In the track drive of a small robot, the last gear turns a belt pulley beside it. This part joins the two and carries both. Datum: the belt's middle plane, measured along the axis toward the gear.
- Two sintered bronze bushes, bore 4 mm and 4 mm long. Their inner faces are at -6.8 and 26.6 mm; behind the first one the seat is closed.
- The pulley sits from -6.5 to 6.5 mm, the gear with its hub from 12.6 to 26.3 mm. Both have hexagonal sockets, 5.1 mm across flats at the tightest.
- Torque from gear to pulley: 0.5 N m in steady work, 0.75 N m at peak, both ways.
- 40 rpm, in damp air near the glass.
- The shaft must stay between the bushes by itself, with free end play of about half a millimetre.
- 120,000 a year.

Both sockets are hexagonal, so the shaft is a 5 mm hexagon with a round journal at each end. At 120,000 a year it is cold formed from stainless wire, which wastes almost nothing, and only the journals are ground. Damp air rules out plain steel.

The hexagon is 32.9 mm long between bush faces 33.4 mm apart. Its ends are the shoulders that keep the shaft in place, with 0.5 mm of end play and no clip.

At the 0.75 N m peak the hexagon sees about 32 MPa of torsion, far below the yield of this steel. The torque never reaches the journals, since gear and pulley both sit on the hexagon.

The journals are 3.96 mm across, for 0.04 mm of running clearance, and 3.8 mm long, a little shorter than the bushes, so they don't touch the closed seat. A 0.3 mm chamfer leads each into its bush.

The model, in build123d:

```python
"""Output shaft."""

from build123d import *

FINE_DRAFT = 0.5
LEAD_IN = 0.3
AXLE_BOSS_Z = 6.8
SHAFT_AF = 5
JOURNAL_D = 4
BUSH_L = 4
END_PLAY = 0.5
OUT_Z1 = 26.3


def pad(outline, z0, z1, draft=FINE_DRAFT, mode=Mode.ADD):
    """Extrudes an outline from z0 up or down to z1; it narrows by the draft on the way."""
    with BuildPart() as feature:
        for face in outline.faces():
            extrude(face, abs(z1 - z0), dir=(0, 0, 1), taper=draft)
        if z1 < z0:
            mirror(about=Plane.XY, mode=Mode.REPLACE)
    add(Pos(0, 0, z0) * feature.part, mode=mode)


def turned(*profile, mode=Mode.ADD):
    """Revolves a profile of (radius, z) about the Z axis."""
    with BuildPart() as feature:
        with BuildSketch(Plane.XZ):
            with BuildLine():
                Polyline(*profile, close=True)
            make_face()
        revolve(axis=Axis.Z)
    add(feature.part, mode=mode)


def hexagon(across_flats):
    with BuildSketch() as outline:
        RegularPolygon(across_flats / 2, 6, major_radius=False)
    return outline.sketch


HEX_Z0, HEX_Z1, JOURNAL_L = END_PLAY / 2 - AXLE_BOSS_Z, OUT_Z1 + 0.3 - END_PLAY / 2, BUSH_L - 0.2

end = JOURNAL_D / 2 - 0.02
with BuildPart() as shaft:
    z0, z1 = HEX_Z0 - JOURNAL_L, HEX_Z1 + JOURNAL_L
    turned((0, z0), (end - LEAD_IN, z0), (end, z0 + LEAD_IN), (end, z1 - LEAD_IN), (end - LEAD_IN, z1), (0, z1))
    pad(hexagon(SHAFT_AF), HEX_Z0, HEX_Z1, 0)

result = shaft.part
```
